- Six in each shaking table, 120 a year: they close the bays between the inner webs and the leg bosses from below. The bays come in mirrored pairs.
- Datum: the point at the deck's underside where a rib meets the middle of a web. x runs along the web, y along the rib.
- Web: 15 thick, on y = 0, up to a tube of 170 diameter at (363.7, 0).
- Rib: 20 thick, on x = 0, up to a boss of 450 diameter at (0, 585).
- A second 20 mm rib joins tube and boss.
- Underside: 296.5 below the deck along y = 0, and 96.5 at y = 360.
- Load: allow 10 kN alternating at the boss edge at 9 g.
- The shell is welded aluminium; its bays need venting and draining. Ribs and webs are welded up first; then these plates are bevelled, and welded through from outside.

With 120 a year it pays to have one plate for both hands. The bay is a right-angled triangle and the plate slopes only along the rib, at 29°. Since the plate is flat and its edges are cut square, it fits the mirrored bay when turned over. The weld bevels come afterwards, on the face that will lie outside, and make three plates of each hand.

Material is 6061-T6 like the shell, laser-cut. Between the ribs about 85 mm of edge meets the boss, without the cut corners. At 15 mm thick, 10 kN makes 10,000 / (85 x 15) = 8 MPa there.

Only two corners are notched, round the tube and the boss. The third runs into the angle between web and rib, which has no post. The notches are ellipses, since the plate passes the round parts at a slope, and leave 0.3 mm of gap at the tightest point, by the tube. The edges are cut square, so the gap opens through the thickness, to about 8.5 mm on the inner face at the boss, and the bead has to bridge it. Laid from outside, it would fall through so wide a root, and the joint would miss its full 15 mm. The second rib has the same fault: with the play added below, the gap there opens to about 5 mm. So before the plate goes in, 5 mm strips of 6061 must be tacked to its inner face along these two edges as backing, cut to end 1 mm from boss and rib and clear of the upright welds. They stay in the bay. The model still lacks both these strips and the weld bevels.

The straight edges stand back by what the slope needs, and by another 1 mm. Without that the plate has no play between web and ribs, and won't drop in. Five sharp corners would foul the upright welds there, so each is cut off by 10 mm. That clears upright fillets of 8 mm, and the weld fills it again.

A 12 mm hole near the corner between web and rib vents and drains the bay. It lies 60 mm up the slope, so a little water can stay below it.

CAD program (CadQuery, mm):

```python
"""Boss skin.

Drawn lying flat, with its mid-thickness on z = 0: x runs up the slope, y along the web from the rib toward the tube.
The origin is square above the point where the tube's axis meets the underside.
The heights below are measured from the floor.
"""

import math
import cadquery as cq

UP_R = 795
KEEL_D = 170
KEEL_R = 420
BOSS_D = 450
BOSS_PLATE_T, BOSS_SKIN_T = 20, 15
WEB_T = 15
VENT_D = 12
SKIN_LOW, SKIN_HIGH = 973, 1173  # undersides
SKIN_VENT = (60, -331)
NOTCH_GAP = 0.3  # between a skin and a post
EDGE_PLAY = 1  # between a straight edge and its web or rib, so that the plate drops in
CORNER_CUT = 10  # along both edges of each corner, to clear the upright welds

# In plan, the keel, the side tee and the side boss form a right angle at the tee
keel_to_tee = KEEL_R * math.cos(math.radians(30))
tee_to_boss = UP_R - KEEL_R / 2
slope = math.atan2(SKIN_HIGH - SKIN_LOW, tee_to_boss - BOSS_D / 2)
lean = math.sin(slope) * BOSS_SKIN_T / 2

# Straight edges, clear of the web and the two boss plates
web_x = (WEB_T / 2 + EDGE_PLAY + 2 * lean) / math.cos(slope)
plate_gap = BOSS_PLATE_T / 2 + EDGE_PLAY
plate_y = plate_gap - keel_to_tee
diagonal_gap = plate_gap * math.hypot(keel_to_tee, tee_to_boss)
corners = [
    (web_x, plate_y),
    (-(diagonal_gap + tee_to_boss * plate_y) / keel_to_tee / math.cos(slope), plate_y),
    (web_x, -(diagonal_gap + keel_to_tee * web_x * math.cos(slope)) / tee_to_boss),
]
blank = cq.Sketch().polygon([*corners, corners[0]])

# Notches around the upright keel tube and boss
rounds = [
    (lean / math.cos(slope), 0, KEEL_D),
    ((tee_to_boss + lean) / math.cos(slope), -keel_to_tee, BOSS_D),
]
for x, y, diameter in rounds:
    radius = diameter / 2 + NOTCH_GAP + lean / 4
    blank.push([(x, y)]).ellipse((radius + lean) / math.cos(slope), radius, mode="s").reset()

outer = blank.edges().vals()
blank.reset()
points = [cq.Vector(*v.toTuple()) for v in blank.vertices().vals()]
blank.reset()
cuts = [edge.positionAt(abs(end - CORNER_CUT / edge.Length())) for edge in outer for end in (0, 1)]
for corner in points:
    a, b = sorted(cuts, key=lambda cut: (cut - corner).Length)[:2]
    blank.polygon([a, b, corner * 2 - (a + b) * 0.5, a], mode="s")  # its third point lies outside the plate

blank.push([SKIN_VENT]).circle(VENT_D / 2, mode="s").reset()

result = cq.Workplane("XY").placeSketch(blank).extrude(BOSS_SKIN_T / 2, both=True)
```
